A guard is needed at each rear corner of a forestry machine's bodywork, to turn branches away from hoses and a fuel tank.

Datum: machine centreline (y), rear mounting plane (x = 0, ahead positive), mid-height of the guard's front end (z).
- Rear fixing: one M8 at y = 228, z = 0, on the plane x = 0.
- Side fixing: two M8 at x = 371, z = 45 above and below, on seats at y = 431.5.
- On the left stands the fuel tank, from z = -159 to 161, with its filler cap above that, up to z = 200. Its tray's outer rear corner is at x = 76, y = 393, and must not be touched.
- A flat lip will be joined along the lower edge.

No edge or sharp corner may catch a branch on the way round. The right side has the same fixings, mirrored. 24 a year in all; mud and rain.

A branch should slide round the corner, so the guard is one sheet rolled to a large radius between two straight legs. The fuel tray limits that radius: at 168 mm inside, the sheet passes the tray's corner by 8 mm, while 200 mm would strike it.

The sheet is 345 mm high at its front end. Level at that height, it would cover the tank's body by 11 to 14 mm above and below, but the filler cap would stand 27.5 mm above it, uncovered. Mild steel 2 mm thick is easy to roll, and the curve and the lip stiffen it. The blank is about 533 mm long and the guard weighs 3.1 kg.

It is laser-cut with three 9 mm holes for the M8 screws, then rolled. For the right side the same blank is turned over before it is rolled, which gives the mirror image, so 24 a year need only one blank and one rolling set-up. It is painted after the lip is welded on.

Square corners could hook a branch, the upper ones above all, which the brief forbids. So all four are rounded by 15 mm in the blank, which clears the holes and the lip, and the cut edges are dressed before painting.

The filler cap needs cover too: a branch that slides over a level upper edge, at z = 172.5, can knock the cap off and spill fuel. So that edge rises to z = 205, 5 mm above the cap, from the rear end round the curve to x = 200, as the cap reaches ahead to x = 181; from there it slopes down to z = 172.5 at the front end. The rise weighs 0.2 kg. The right guard has no cap to cover, but carries it as well, for the sake of the one blank.

The part in CadQuery (millimetres):

```python
"""Side guard. The left one, about the middle height of its front end; the right one is its mirror image. The rear mounting plane, the brief's x = 0, lies at x = 584 here."""

import cadquery as cq


def both(size):
    return -size, size


CLEAR = {3: 3.2, 4: 4.5, 6: 6.6, 8: 9, 10: 11, 12: 13.5, 16: 17.5}  # clearance holes
RIVET_NUT_HEAD = 1.5
SHIELD_X = 547
SHIELD_T = 6
SHIELD_RIM_W = 30
SHIELD_FRONT = SHIELD_X + SHIELD_T
HOOD_REAR, HOOD_MIDDLE, HOOD_FRONT, HOOD_Y = 940, 1285, 1690, 430
BAR = 30
HOOP_X = (HOOD_REAR + BAR / 2, HOOD_MIDDLE, HOOD_FRONT - BAR / 2)
GUARD_H = 345
GUARD_T = 2
GUARD_R = 168
GUARD_END_Y = 212
GUARD_TOP, GUARD_TOP_L = 205, 200  # the upper edge stands above the fuel tank's cap, so far ahead of the rear plane
GUARD_CORNER = 15  # so that no corner hooks a branch
GUARD_X, GUARD_Y = SHIELD_FRONT + SHIELD_RIM_W + 1, HOOD_Y + RIVET_NUT_HEAD
GUARD_BOLT_Z, GUARD_STUD_Y = both(45), 228  # up from the middle height of the guard's front end, and out from the machine's middle


front = HOOD_REAR + BAR
x, y = GUARD_X + GUARD_T, GUARD_Y + GUARD_T  # the inner face at the rear, the outer face at the side
bend_x, bend_y = x + GUARD_R, GUARD_Y - GUARD_R  # the middle of the bend

guard = (
    cq.Workplane("XY", origin=(0, 0, -GUARD_H / 2))
    .moveTo(front, y)
    .lineTo(bend_x, y)
    .tangentArcPoint((GUARD_X, bend_y), relative=False)
    .lineTo(GUARD_X, GUARD_END_Y)
    .lineTo(x, GUARD_END_Y)
    .lineTo(x, bend_y)
    .tangentArcPoint((bend_x, GUARD_Y), relative=False)
    .lineTo(front, GUARD_Y)
    .close()
    .extrude(GUARD_H / 2 + GUARD_TOP)
)
slope = (
    cq.Workplane("XZ")
    .polyline([(GUARD_X + GUARD_TOP_L, GUARD_TOP), (front, GUARD_H / 2), (front, GUARD_TOP)])
    .close()
    .extrude(-(y + GUARD_T))
)
guard = guard.cut(slope)
guard = guard.faces(">X").edges("|Y").fillet(GUARD_CORNER)  # at the front end
guard = guard.faces("<Y").edges("|X").fillet(GUARD_CORNER)  # at the rear end

bolt_holes = (
    cq.Workplane("XZ", origin=(0, y, 0))
    .pushPoints([(HOOP_X[0], z) for z in GUARD_BOLT_Z])
    .circle(CLEAR[8] / 2)
    .extrude(GUARD_T)
)
stud_hole = cq.Workplane("YZ", origin=(GUARD_X, GUARD_STUD_Y, 0)).circle(CLEAR[8] / 2).extrude(GUARD_T)

result = guard.cut(bolt_holes).cut(stud_hole)
```
